A thumb-turned nut sets the gap of a pipe wrench by drawing a flat, threaded shank through the housing.

- Shank: 13 mm thick, threaded on its two narrow edges only. Crests lie on a 23 mm circle, roots on 18.4 mm; one start, right hand, pitch 5 mm, 50° included angle, grooves 1.5 mm wide at the floor.
- The nut sits between two housing faces 17.4 mm apart at the shank's axis, and must turn freely there and rock a few degrees with the shank. Both faces are crowned to a 150 mm radius across the shank's width, so that the nut can roll on them.
- The front face bears on two aluminium cheeks, either side of a slot 13.4 mm wide.
- The housing floor is 15.9 mm from the shank's axis.
- Thrust: about 45 kN in a proof test.
- Used with wet, oily or gloved hands, in mud and grit.
- Quantity: 50,000 a year.

The thread meets the shank on only two narrow edges, so little flank carries the thrust. With a length of 17 mm there are 3.4 turns and about 200 mm² of contact: 45 kN / 200 mm² = 225 MPa. Hardened C45 carries that. The shape is round, so it is turned from bar, threaded, knurled, hardened and blackened.

The length leaves 0.4 mm of end play between the housing faces. An outside diameter of 31 mm clears the floor by 0.4 mm and gives the front face as much cheek to bear on as the room allows. The bore is 18.8 mm and the thread's major diameter 23.4 mm, which leaves 0.2 mm of radial play at root and crest for grit and quench distortion.

Two bands of diamond knurl, 0.3 mm deep, give a wet thumb its hold, with a shallow groove between them. All end corners are chamfered 0.8 mm.

CAD program (CadQuery, mm):

```python
"""Nut. About z, from the face that bears on the housing."""

from math import radians, tan
import cadquery as cq

THREAD_D, PITCH, THREAD_DEPTH, THREAD_ANGLE, GROOVE_TIP = 23, 5, 2.3, 50, 1.5
THREAD_FROM, THREAD_PLAY = -2, 0.2
NUT_D, NUT_L, NUT_CHAMFER, NUT_X = 31, 17, 0.8, 1.3
NUT_GROOVE_R, NUT_GROOVE_DEPTH = 2, 0.6
KNURL_TEETH, KNURL_ANGLE, KNURL_DEPTH, KNURL_AT = 48, 30, 0.3, 4.6  # diamond knurl on both bands, either side of the middle
NUT_BORE = THREAD_D - 2 * (THREAD_DEPTH - THREAD_PLAY)
NUT_THREAD_FROM = THREAD_FROM - NUT_X + PITCH / 2


def thread_groove(floor, mouth):
    """One turn of the thread's groove about z, from the radius of its floor to that of its mouth."""
    half = GROOVE_TIP / 2 + abs(mouth - floor) * tan(radians(THREAD_ANGLE / 2))
    return (
        cq.Workplane("XZ")
        .polyline([(floor, -GROOVE_TIP / 2), (mouth, -half), (mouth, half), (floor, GROOVE_TIP / 2)])
        .close()
        .sweep(cq.Wire.makeHelix(PITCH, PITCH, floor), isFrenet=True)
    )


section = (
    cq.Sketch()
    .push([((NUT_D + NUT_BORE) / 4, NUT_L / 2)])
    .rect((NUT_D - NUT_BORE) / 2, NUT_L)
    .reset()
    .vertices()
    .chamfer(NUT_CHAMFER)
    .reset()
    .push([(NUT_D / 2 + NUT_GROOVE_R - NUT_GROOVE_DEPTH, NUT_L / 2)])
    .circle(NUT_GROOVE_R, mode="s")
    .reset()
)
nut = cq.Workplane("XZ").placeSketch(section).revolve(360, (0, 0, 0), (0, 1, 0))

groove = thread_groove(THREAD_D / 2 + THREAD_PLAY, NUT_BORE / 2 - 0.3)
for k in range(-1, int(NUT_L / PITCH) + 2):
    nut = nut.cut(groove.translate((0, 0, NUT_THREAD_FROM + k * PITCH)))

vee = (
    cq.Workplane("XY")
    .box(KNURL_DEPTH * 2 ** 0.5, KNURL_DEPTH * 2 ** 0.5, NUT_L / 2)
    .rotate((0, 0, 0), (0, 0, 1), 45)
    .translate((NUT_D / 2, 0, 0))
)
for lean in (KNURL_ANGLE, -KNURL_ANGLE):
    tooth = vee.rotate((0, 0, 0), (1, 0, 0), lean).val()
    for side in (1, -1):
        knurl = (
            cq.Workplane("XY", origin=(0, 0, NUT_L / 2 + side * KNURL_AT))
            .polarArray(0, 0, 360, KNURL_TEETH)
            .eachpoint(lambda loc: tooth.moved(loc))
        )
        nut = nut.cut(knurl)

result = nut
```
